Where a 3D printer's lift takes hold of its horizontal axis, an 8 mm rod is gripped between a fixed jaw and this loose one, which must hold 10 N across the rod and 22 N along it. Seen from the rod's axis, the fixed jaw is 10 mm long and 28 mm high and stops 0.5 mm short of the axis; two M4 screws come through from this piece's outer side, 9 mm above and below. A moving belt passes 16.5 to 18.7 mm out, between 3.8 mm below and 1.2 mm above the axis. Each printer needs four, which makes 200 a year, for indoor use.

The jaw has to close on the rod before it meets its partner. It therefore stops 0.5 mm short of the rod's middle too, which leaves a 1 mm gap for the screws to work with.

Its outer face is 14 mm from the rod's axis. That puts 10 mm of plastic behind the rod and still leaves 2.5 mm to the belt. The screw heads stand out further than that, but lie above and below the belt's path. A height of 30 mm gives 6 mm beyond each screw's centre, the radius of a wide M4 washer.

I make it 10 mm long, like the fixed jaw. It's printed in ABS on its side, with the seat upright, so the seat comes out round and the screws bend the jaw along its layers. The four edges that run outward from the rod are chamfered by 1 mm.

The part in OpenSCAD (millimetres):

```openscad
// Side clamp.

$fn = 96;

ROD_D = 8;
ROD_Y = 26;
M4_HOLE = 4.4;
LEAD_IN = 0.4;
BOLT_Z = 9;  // paired bolts lie this far above and below what they clamp
LEG_W = 10;
SIDE_CLAMP_Y = 40;
SIDE_CLAMP_H = 30;
SIDE_GAP = 0.5;  // each jaw stops this far short of the rod's middle
SIDES = [-1, 1];
CHAMFER = 1;

depth = SIDE_CLAMP_Y - ROD_Y;
eps = 0.01;


// A block from y = SIDE_GAP to y = depth, with chamfered edges along y.
module block() {
    translate([0, depth, 0])
        rotate([90, 0, 0])
            linear_extrude(depth - SIDE_GAP)
                hull() {
                    square([LEG_W - 2 * CHAMFER, SIDE_CLAMP_H], center = true);
                    square([LEG_W, SIDE_CLAMP_H - 2 * CHAMFER], center = true);
                }
}


// A through hole along z with a lead-in at both mouths.
module hole(depth, d = M4_HOLE) {
    r = d / 2;
    mouth = r + LEAD_IN + eps;
    rotate_extrude()
        polygon([
            [0, -eps],
            [mouth, -eps],
            [r, LEAD_IN],
            [r, depth - LEAD_IN],
            [mouth, depth + eps],
            [0, depth + eps]
        ]);
}


module along_rod(length, d = ROD_D) {
    rotate([0, 90, 0])
        cylinder(d = d, h = length, center = true);
}


difference() {
    block();
    along_rod(LEG_W + 2 * eps);
    for (level = SIDES)
        translate([0, SIDE_GAP, level * BOLT_Z])
            rotate([-90, 0, 0])
                hole(depth - SIDE_GAP);
}
```
